The upper shell of a toy robot's right foot is split lengthwise, and this is the inner half; it joins the foot to the leg and covers a gearbox. From the ankle's axis at the foot's seam, a leg peg of 6 mm reaches from 20.15 to 15.75 mm inboard and loads the shell with up to 65 N across and 70 N along its axis as the leg swings 13 degrees each way, while two 4 mm steel pins, 10 mm ahead and behind, end 13 mm inboard and carry links that reach 7 mm inboard. The separate sole has a ledge 23.5 mm below the axis, inside a rim that leaves about 89 mm by 21.5 mm for this half, and the gearbox's top lies 4.3 mm below the axis at 16.5 mm behind it and must be held down; 100,000 a year.

I mould this half in ABS with 1.6 mm walls. It has no screws: the sole's rim, the ledge and the leg's peg trap it, which saves bosses in a crowded foot.

- A 9 mm boss carries the ankle peg in a hole that opens from about 6.1 to 6.2 mm outwards. It ends 20 mm from the seam, 0.15 mm short of the leg's shoulder, which bears on it under the 70 N. The wall round the hole is 1.4 mm.
- Two 7.2 mm bosses start 7.15 mm from the seam, just clear of the links. Their bores narrow to a snug fit at the pins' ends and have a step 0.15 mm beyond them, so the pins can't wander.
- The top is open for about 30 mm lengthwise and 10.5 mm from the seam, to let the leg's links through. The opening's edges lean 3 degrees, as the mould's halves shut on each other there. Past it the hollow runs out at the top as well, so the middle 14 mm or so are open to about 15 mm from the seam.
- A rib 1.2 mm thick at the seam comes down to 0.1 mm above the gearbox and keeps it from lifting.

The model, in CadQuery:

```python
"""Right foot inner.

x runs toward the heel, y up from the floor and z inboard from the seam. The ankle's axis is at x = 0, y = 35.
"""

import math
import cadquery as cq

WALL = 1.6
DRAFT = 1.0  # degrees
BOSS_DRAFT = 0.6
SHUT_DRAFT = 3  # of notches in the seam, where the mould's halves shut on each other
PLAY = 0.15  # a side, between mouldings that run on each other
TALL = 48  # higher than any half shell
ANKLE_Z = 35
FOOT_X = 36.5
SOLE_LEDGE_Z = 11.5
FOOT_TOP = 40.3
FOOT = [(0, -50, 44.5, 21.8, (2.7, 3.6)), (8, -48.6, 43, 21.6, (2.7, 3.7)), (16, -45, 40, 21, (2.6, 3.8)), (23, -40, 35, 20.6, (2.5, 3.4)), (29, -31.8, 27.5, 19.7, (2.5, 2.9)), (35, -20, 19, 18.5, (2.5, 2.7)), (42, -9, 9, 16.4, (2.5, 2.6))]
LINK_OFFSET = 10
LINK_X = (29.5, 34.5)
LINK_EYE_D = 7.2
LINK_PIN_D = 4
LINK_PIN_L = 26
ANKLE_PEG_D, ANKLE_BOSS_D, ANKLE_HALF, ANKLE_PEG_L = 6, 9, 20, 4.4
ANKLE_OPENING = (15, 10.5)  # half length and half width, in the top of the foot
CASE_TOP, CASE_REST_Y = 30.7, 16.5  # height of the gearbox's top, and how far behind the ankle's axis a rib keeps it down


def running(steps):
    """The running total of the steps, from 0."""
    run = [0]
    for step in steps:
        run.append(run[-1] + step)
    return run


def span(run, s):
    """The index of the step of a running total in which s lies."""
    return min(sum(r <= s for r in run) - 1, len(run) - 2)


def arch(x0, y0, x1, y1, high, n0, n1, foot, draft=1.5 * DRAFT):
    """One section of a body: a superellipse from one edge of the seam to the other, leaning in by the draft."""
    mid, half = cq.Vector(x0 + x1, y0 + y1) / 2, cq.Vector(x1 - x0, y1 - y0) / 2
    lean, fine = min(math.tan(math.radians(draft)) * high / half.Length, 0.5), []
    for k in range(121):
        c, s = -math.cos(k * math.pi / 120), abs(math.sin(k * math.pi / 120)) * (k < 120)
        power = 2 / (n0 if c < 0 else n1)
        fine.append((math.copysign(abs(c) ** power, c) * (1 - lean * s ** power), s ** power))
    run = running(math.hypot((b[0] - a[0]) * half.Length, (b[1] - a[1]) * high) for a, b in zip(fine, fine[1:]))
    points = []
    for k in range(13):
        s = run[-1] * k / 12
        i = span(run, s)
        t = (s - run[i]) / (run[i + 1] - run[i])
        across, up = (a + (b - a) * t for a, b in zip(fine[i], fine[i + 1]))
        points.append(mid + half * across + cq.Vector(0, 0, (high - foot) * up + foot))
    ways = [(half * lean + cq.Vector(0, 0, way * high)).normalized() * (run[-1] / 12) for way in (1, -1)]
    return cq.Edge.makeSpline(points, tangents=ways, parameters=list(range(13)), scale=False)


def evened(rows, step):
    """Rows at even steps, on curves that pass through the given ones and never overshoot them."""
    steps = [max(math.dist(a[:2], b[:2]), math.dist(a[2:4], b[2:4]), abs(a[4] - b[4])) for a, b in zip(rows, rows[1:])]
    rates = [[(v - u) / h for u, v in zip(a, b)] for a, b, h in zip(rows, rows[1:], steps)]
    slopes = [rates[0], *([2 * p * q / (p + q) if p * q > 0 else 0 for p, q in zip(a, b)] for a, b in zip(rates, rates[1:])), rates[-1]]
    run, count, out = running(steps), max(round(sum(steps) / step), 9), []
    for i in range(count + 1):
        s = run[-1] * i / count
        k = span(run, s)
        t, h = (s - run[k]) / steps[k], steps[k]
        out.append([(1 + 2 * t) * (1 - t) ** 2 * a + t * (1 - t) ** 2 * h * p + t * t * (3 - 2 * t) * b + t * t * (t - 1) * h * q for a, b, p, q in zip(rows[k], rows[k + 1], slopes[k], slopes[k + 1])])
    return out


def grown(rows, grow):
    """The rows of a body that lies so much further out."""
    out = []
    for k, row in enumerate(rows):
        before, after = rows[max(k - 1, 0)], rows[min(k + 1, len(rows) - 1)]
        across = cq.Vector(row[2] - row[0], row[3] - row[1]).normalized()
        rails = [cq.Vector(after[i] - before[i], after[i + 1] - before[i + 1]) for i in (0, 2)]
        a, b = (cq.Vector(row[i], row[i + 1]) + across * (way * grow / max(across.cross(rail.normalized()).Length, 0.4)) for i, way, rail in zip((0, 2), (-1, 1), rails))
        rise = (after[4] - before[4]) / across.cross((rails[0] + rails[1]) / 2).Length
        out.append((a.x, a.y, b.x, b.y, row[4] + grow * min(math.hypot(1, rise), 2.5), *row[5:]))
    return out


def solid(faces):
    return cq.Workplane(obj=cq.Solid.makeSolid(cq.Shell.makeShell(faces)))


def face(edges):
    return cq.Face.makeFromWires(cq.Wire.assembleEdges(edges))


def hull(rows, grow=0.0):
    """A smooth half body over the seam through rows (x0, y0, x1, y1, depth, fullness). A room (grow under 0) reaches a little past the seam."""
    foot = min(grow, 0) / 8
    sections = [cq.Wire.assembleEdges([arch(*row, foot)]) for row in evened(grown(rows, grow), 4.5)]
    skin = next(f for f in cq.Solid.makeLoft(sections).Faces() if f.geomType() != "PLANE")
    rails, ends = [], []
    for edge in skin.Edges():
        (rails if abs(edge.positionAt(0.5).z - foot) < 1e-3 else ends).append(edge)
    chords = [cq.Edge.makeLine(edge.startPoint(), edge.endPoint()) for edge in ends]
    caps = [face([edge, chord]) for edge, chord in zip(ends, chords)]
    return solid([skin, *caps, face([rails[0], chords[0], rails[1], chords[1]])])


def level(rows):
    return [(x0, y, x1, y, depth, *n) for y, x0, x1, depth, n in rows]


def prism(x0, y0, x1, y1, grow=0.0, low=-1.0, high=TALL, draft=DRAFT):
    """The box, true on the seam, drawn along the pull. It narrows upward by draft, or widens if that is negative."""
    rims = []
    for z in (low, high):
        g = grow - z * math.tan(math.radians(draft))
        rims.append([cq.Vector(x0 - g, y0 - g, z), cq.Vector(x1 + g, y0 - g, z), cq.Vector(x1 + g, y1 + g, z), cq.Vector(x0 - g, y1 + g, z)])
    a, b = rims
    sides = [[a[k - 1], a[k], b[k], b[k - 1]] for k in range(4)]
    return solid([cq.Face.makeFromWires(cq.Wire.makePolygon(points, close=True)) for points in (*sides, a, b)])


def post(at, d, low, high, draft=0.0):
    """A round post or hole along the pull, d across at its lower end."""
    if not draft:
        return cq.Workplane(origin=(*at, low)).circle(d / 2).extrude(high - low)
    change = (high - low) * math.tan(math.radians(draft))
    return cq.Workplane(obj=cq.Solid.makeCone(d / 2, d / 2 - change, high - low, cq.Vector(*at, low), cq.Vector(0, 0, 1)))


def mouth(at, d, z, size):
    """Cutter for the lead-in of a hole that starts at z and runs up along the pull."""
    return cq.Workplane(obj=cq.Solid.makeCone(d / 2 + size + 0.1, d / 2 - 0.1, size + 0.2, cq.Vector(*at, z - 0.1), cq.Vector(0, 0, 1)))


def foot_body(grow=0.0):
    return hull(level(FOOT), grow)


LINK_PINS = [(way * LINK_OFFSET, 0) for way in (-1, 1)]  # about the ankle's axis


def foot_seats():
    half, wide = ANKLE_OPENING
    return prism(-half, ANKLE_Z - 1, half, FOOT_TOP + 3, 0.45, high=wide, draft=SHUT_DRAFT)


def make_right_foot_inner():
    ankle, pins = (0, ANKLE_Z), [(y, ANKLE_Z) for y, _ in LINK_PINS]
    beside = FOOT_X - LINK_X[0] + PLAY
    end = LINK_PIN_L / 2 + PLAY
    bore = LINK_PIN_D + 2 * (end - 1 - beside) * math.tan(math.radians(BOSS_DRAFT))  # drafted, and snug on the pin's end
    room, mid_wall = foot_body(-WALL), foot_body(-WALL / 2)

    half = foot_body().intersect(prism(-55, SOLE_LEDGE_Z, 50, FOOT_TOP, draft=0.5))
    half = half.cut(room).cut(foot_seats())
    for at in pins:  # hold the links' lower pins
        within = mid_wall.union(post(at, 9, -8, ANKLE_OPENING[1] + 0.5))
        half = half.union(post(at, LINK_EYE_D, beside, TALL, -DRAFT).intersect(within))
    for at in pins:
        half = half.cut(post(at, bore, beside, end, BOSS_DRAFT).union(mouth(at, bore, beside, 0.2)))
        half = half.cut(post(at, LINK_PIN_D - 1.2, end - 1, TALL, DRAFT).intersect(room))

    # a rib that thickens toward the shell it hangs from
    rib = prism(CASE_REST_Y - 0.6, CASE_TOP + 0.1, CASE_REST_Y + 0.6, FOOT_TOP, low=0, draft=-BOSS_DRAFT)
    half = half.union(rib.intersect(mid_wall))

    half = half.union(post(ankle, ANKLE_BOSS_D, ANKLE_HALF - ANKLE_PEG_L, ANKLE_HALF, BOSS_DRAFT))
    return half.cut(post(ankle, ANKLE_PEG_D + 0.04, 12, TALL, -BOSS_DRAFT))


result = make_right_foot_inner()
```
